Please design the lid for the underside of a stop button's housing. The housing hangs on a panel whose top leans 12° toward the robot. Datum: where the button's lead crosses the panel's outer face. The housing's lower rim lies 17 mm below that. Its outline is 40 mm wide, with a round end of 20 mm radius centred 42 mm out, and its walls are 3 mm thick. Two bosses with 2.8 mm pilot holes stand 23 mm out and 14 mm to either side, and end 2 mm above the rim. They suit 3.5 x 13 mm tapping screws. The 4 mm lead runs outward from the datum, square to the panel, so it rises by 12°. Above it, from 8 to 16 mm out, the housing has a jaw 10 mm wide. Its face keeps 0.4 mm above the lead's middle, and has a groove of 1.9 mm radius along the lead. Your part must press the lead against that jaw, so that a tug doesn't reach the contacts. A wheel turns 28 mm below the rim. One is needed a year.

Two jobs meet in this part: closing the housing and gripping the lead. Printing it from nylon powder gives both in one piece, with a groove that follows the lead's 12° rise.

The plate is 3 mm thick and follows the housing's outline, with a 2 mm radius along its lower edge. A spigot, 2 mm high, goes up between the walls with 0.3 mm of play. It locates the lid, and meets the bosses' ends.

From the spigot a jaw, 10 x 8 mm, stands up to the lead. Its groove has a radius of 1.9 mm for a lead of 2 mm radius, and the two jaws would stay 0.8 mm apart with the lid shut. So the sheath is pinched before the jaws can meet. But plain grooves pinch it by only 0.2 mm across, and don't hold a lead that comes 0.2 mm thin at all. So a ridge 0.8 mm high crosses the lid's groove, halfway along the jaw. It leaves 3.8 - 0.8 = 3 mm for the lead: a full 4 mm is pinched by 1 mm, and a thin 3.8 mm still by 0.8 mm. A tug is then taken at the jaws, and not by the contacts. The ridge is rounded, to dent the sheath without cutting it.

The two screws pass through 4 mm holes and 5 mm of nylon, and have 8 mm left in the bosses. Their heads stay well clear of the wheel.

The model, in CadQuery:

```python
"""Stop cover. Shuts the housing from below. Its spigot goes up between the walls"""

import math

import cadquery as cq

WOOD_CLEAR = 4
LEAD_IN = 0.5
ROUNDOVER = 2  # along the lower edge
LEAN = 12
FITTING_CLEAR = 0.3
STOP_REACH = 42
STOP_W = 40
STOP_H = 40
STOP_WALL = 3
STOP_LEAD_D = 4
STOP_FLOOR, STOP_LIP, STOP_COVER_SCREW = STOP_WALL - STOP_H / 2, 2, (14, -23)
JAW_W, JAW_L, JAW_AT, JAW_GAP = 10, 8, 8, 0.8  # housing and cover clamp the lead between them
RIDGE_H, RIDGE_R = 0.8, 2  # across the cover's groove; it grips a thin lead too
LEG = cq.Plane(
    origin=(0, 0, 0),
    xDir=(1, 0, 0),
    normal=(0, -math.cos(math.radians(LEAN)), math.sin(math.radians(LEAN))),
)  # y up the panel's slope, z out of it
STOP_COVER_SCREWS = [(i * STOP_COVER_SCREW[0], STOP_COVER_SCREW[1]) for i in (-1, 1)]


def stop_block(bottom, top, inset=0):
    """The outside of the stop's housing between two heights. The origin lies on the panel's outer face, where the lead crosses it; -y points out."""
    width = STOP_W - 2 * inset
    outside = (
        cq.Workplane(LEG)
        .workplane(offset=inset)
        .rect(4 * STOP_REACH, 4 * STOP_REACH)
        .extrude(2 * STOP_REACH)
    )
    return (
        cq.Workplane("XY")
        .workplane(offset=bottom)
        .slot2D(2 * STOP_REACH + width, width, 90)
        .extrude(top - bottom)
        .intersect(outside)
    )


def lead_jaw(z, side):
    """Half of the lead's clamp, from height z to the lead. side: 1 above it, -1 below."""
    beyond = (
        cq.Workplane(LEG)
        .pushPoints([(0, side * (JAW_GAP - STOP_H) / 2)])
        .box(2 * JAW_W, STOP_H, 2 * STOP_REACH)
    )
    lead = cq.Workplane(LEG).circle(STOP_LEAD_D / 2 - 0.1).extrude(STOP_REACH)
    return (
        cq.Workplane("XY")
        .box(JAW_W, JAW_L, STOP_H)
        .translate((0, -JAW_AT - JAW_L / 2, z - side * STOP_H / 2))
        .cut(beyond)
        .cut(lead)
    )


cover = stop_block(-STOP_H / 2, STOP_FLOOR)
cover = cover.faces("<Z").edges("not >Y").fillet(ROUNDOVER)
cover = cover.union(stop_block(STOP_FLOOR, STOP_FLOOR + STOP_LIP, STOP_WALL + FITTING_CLEAR))
cover = cover.faces(">Z").edges().chamfer(LEAD_IN)
cover = cover.union(lead_jaw(STOP_FLOOR + STOP_LIP, -1))

ridge_at = LEG.toWorldCoords((0, RIDGE_H - (STOP_LEAD_D / 2 - 0.1) - RIDGE_R, JAW_AT + JAW_L / 2))
ridge = cq.Workplane("YZ", origin=ridge_at).circle(RIDGE_R).extrude(STOP_LEAD_D / 2, both=True)
cover = cover.union(ridge)  # only its top stands out of the groove

screws = cq.Workplane("XY").pushPoints(STOP_COVER_SCREWS).circle(WOOD_CLEAR / 2).extrude(STOP_H, both=True)
result = cover.cut(screws)
```
